On each lift rotor of a wind tunnel model, a plate clamps the rotor to its hub, centres the streamlined cap, and gives us somewhere to trim the balance. Eight a year.

Datum: the rotor's flat top. The hub's 19.98 mm pilot stands up through it to 4 mm. Four M4 cap screws on a 38 mm circle pass down into the hub; their heads are 7 mm across and 4 mm high. The cap comes down over everything, with a round pocket 60 mm across and 10 mm deep. A pin in the rotor, 39 mm off the axis, lets it go on only one way round.

The rotor turns at 3,900 rpm. Its worst tilting moment is 9.3 N m, with 115 N of upward thrust. Hub, rotor, plate and cap must reach G 6.3 together, and return to it after the cap has been off.

G 6.3 at 408 rad/s allows the set's centre of mass 6.3 / 408 = 0.015 mm off the axis. Loose fits would use that up. The rim is therefore 0.02 mm smaller than the cap's pocket, and the bore, at 20 mm, has the same play on the hub's pilot. I turn bore and rim from 7075-T6 in one setting, so that they share an axis.

The thickness is 5 mm: with 4 mm screw heads on top, 1 mm is left under the cap. The tilt puts at most 9.3 / 0.038 = 245 N on one screw, and the thrust adds 115 / 4 = 29 N. The plate spreads these 274 N over the rotor.

For trimming there are eight M4 threads on a 50 mm circle, near the rim, where a small set screw counts most. They lie 22.5° to each side of the clamp screws, clear of the heads. Trim screws no longer than the plate stay inside it.

The model, in CadQuery:

```python
"""Clamp plate."""

import cadquery as cq

CLEARANCE = {3: 3.4, 4: 4.5, 5: 5.5, 6: 6.6, 8: 9, 10: 11, 16: 17.5}  # ISO 273, medium
HUB_PILOT = 20
HUB_CIRCLE = 38
PLATE_DIAMETER = 60
PLATE_THICK = 5
PILOT_PLAY = 0.02
TRIM_HOLES = (50, 8, 22.5)

diameter = PLATE_DIAMETER

bore, rim = HUB_PILOT / 2, (diameter - PILOT_PLAY) / 2
trim_circle, trim_count, trim_start = TRIM_HOLES

# The half section of a round piece, as (radius, z), with z along its axis.
plate = (
    cq.Workplane("XZ")
    .polyline([(bore, 0.5), (bore + 0.5, 0), (rim, 0), (rim, PLATE_THICK - 0.5), (rim - 0.5, PLATE_THICK), (bore, PLATE_THICK)])
    .close()
    .revolve(360, (0, 0, 0), (0, 1, 0))
)

# A tapped hole is drawn at the thread's major diameter.
plate = (
    plate.copyWorkplane(cq.Workplane("XY", origin=(0, 0, PLATE_THICK)))
    .polarArray(HUB_CIRCLE / 2, 45, 360, 4)
    .hole(CLEARANCE[4])
    .polarArray(trim_circle / 2, trim_start, 360, trim_count)
    .hole(4)
)

result = plate
```
